On a titrator's 10 mm stand rod, a homogeniser's holder must always come to rest at the same height above the cell's lid, or its tool would stand too high or too low in the vessel. The part slides on the rod between the lid's 17 mm round top face and the holder's 20 mm eye, 66 mm higher, and carries about 0.5 kg. Users slide it off by hand for cleaning, solvent drips on it now and then, and 2,000 are used a year.

Only the 66 mm length matters here, so a piece of tube with two square cuts is enough. No mould is needed, and the saw's stop sets the height.

The tube is black PVC, 20 mm outside with a 4.5 mm wall. The outside matches the holder's eye, so there is no step at that end. The 11 mm bore slides freely on the 10 mm rod, and the 0.5 mm of play per side doesn't matter, because the sleeve sets height and not alignment.

The load is trivial: 5 N on 219 mm² is 0.02 MPa. The thick wall is there to give broad end faces, which still overlap the lid's 17 mm face all round with the sleeve pushed to one side. PVC stands an occasional drip of methanol if it is wiped off.

The part in CadQuery (millimetres):

```python
"""Spacer sleeve."""

import cadquery as cq

LID_H = 20
GRIP_LOW = 86
SLEEVE_D = 20
SLEEVE_WALL = 4.5
SLEEVE_L = GRIP_LOW - LID_H

outer = SLEEVE_D
inner = SLEEVE_D - 2 * SLEEVE_WALL

result = cq.Workplane("XY").circle(outer / 2).circle(inner / 2).extrude(SLEEVE_L)
```
